- Stands between two doors of a switch cabinet. It carries their hinges, gives their latches a hold and props the front edge of the deck above.
- Datum: the post's centre line at the cabinet's floor.
- The deck's underside is 985 mm up.
- Neighbouring doors leave 8 mm between them, on the centre line. The doors' rear edges lie in the plane of the post's front.
- Twin hinges are held by M5 screws on the centre line at heights of 93, 493 and 898 mm.
- Latch tongues close 40 mm behind that front plane and reach to 9 mm from the centre line.
- Loads: up to two doors of 20 kg each, and up to 6 kN down from the deck.
- Seven per machine, 280 a year; three of them get no hinges.

The latch sets the depth: a post 40 mm deep lets the tongue close directly on its flat back, with no strike plate.

At 60 mm wide it reaches 30 mm from the centre line, so the tongue overlaps it by 21 mm. The corners are rounded to 8 mm, which leaves 13 mm of that on the flat. Each door's edge also has 18 mm of flat to close against.

A 4 mm wall takes the M5 threads directly. The section has about 700 mm² of steel, so 6 kN from the deck is under 9 MPa, far from buckling over 985 mm.

The piece is S235 hollow section, sawn square, with three tapped holes in the front wall only. Posts without hinges get the same holes, so there is only one kind to make and no way to weld in the wrong one. Welded in upside down, the post would have its top and bottom holes 6 mm off their hinges, so it has a fourth hole in the front wall, 20 mm from its top end, to show which end goes to the deck. This one stays plain, 4.2 mm wide as the drill for the M5 threads leaves it, and lies clear of hinges and doors. The post is welded to the deck and painted dark grey like it.

CAD program (build123d, mm):

```python
"""Door post, from the middle of its front face at the floor; Y runs into the cabinet."""

from build123d import *

CUT = Mode.SUBTRACT


def both(half):
    return (-half, half)


DECK_Z = 1200
DECK_T = 30
SILL_Z = (45, 165)
FLOOR_T = 20
FLOOR_Z = SILL_Z[1] + FLOOR_T
ROOM_H = DECK_Z - DECK_T - FLOOR_Z
DOOR_Z = 188
POST_W, POST_DEEP = 60, 40
HINGE_Z = (90, 490, 895)
MARK_D, MARK_DOWN = 4.2, 20  # a plain hole that shows the top end: the M5 threads' drill, and its distance from that end


def point(axis, along, spot):
    """A point from its place along an axis and its two other coordinates, in the order x, y, z."""
    k = "XYZ".index(axis)
    return (*spot[:k], along, *spot[k:])


def across(axis, along):
    return {"X": Plane.YZ.offset(along), "Y": Plane.XZ.offset(-along), "Z": Plane.XY.offset(along)}[axis]


def rod(axis, d, span, spots=((0, 0),), mode=Mode.ADD):
    """Cylinders along an axis, one at each spot."""
    with Locations(*(point(axis, sum(span) / 2, spot) for spot in spots)):
        Cylinder(d / 2, abs(span[1] - span[0]), rotation={"X": (0, 90, 0), "Y": (90, 0, 0), "Z": (0, 0, 0)}[axis], mode=mode)


def bore(axis, d, span, spots=((0, 0),)):
    rod(axis, d, span, spots, CUT)


def outline(points):
    """A polygon; a third number rounds that corner."""
    with BuildSketch() as shape:
        with BuildLine():
            Polyline(*(p[:2] for p in points), close=True)
        make_face()
        for u, v, radius in (p for p in points if len(p) > 2 and p[2]):
            fillet(shape.vertices().sort_by_distance((u, v, 0))[0], radius)
    face = shape.face()
    return face if face.normal_at().Z > 0 else -face


def oblong(u, v, radius=0):
    return [(u[0], v[0], radius), (u[1], v[0], radius), (u[1], v[1], radius), (u[0], v[1], radius)]


def prism(axis, points, span, mode=Mode.ADD):
    """An outline drawn across an axis and extruded along it."""
    extrude(across(axis, span[0]) * outline(points), span[1] - span[0], dir=point(axis, 1, (0, 0)), mode=mode)


def tube(axis, u, v, wall, span):
    """A hollow section to EN 10219, u by v about the axis."""
    prism(axis, oblong(both(u / 2), both(v / 2), 2 * wall), span)
    prism(axis, oblong(both(u / 2 - wall), both(v / 2 - wall), wall), span, CUT)


def make_upright(u, v, wall, height):
    with BuildPart() as section:
        tube("Z", u, v, wall, (0, height))
    return section.part


hinges = HINGE_Z
height = ROOM_H

with BuildPart() as post:
    with Locations((0, POST_DEEP / 2, 0)):
        add(make_upright(POST_W, POST_DEEP, 4, height))
    for z in hinges:
        bore("Y", 5, (0, 4), [(0, DOOR_Z - FLOOR_Z + z)])
    bore("Y", MARK_D, (0, 4), [(0, height - MARK_DOWN)])

result = post.part
```
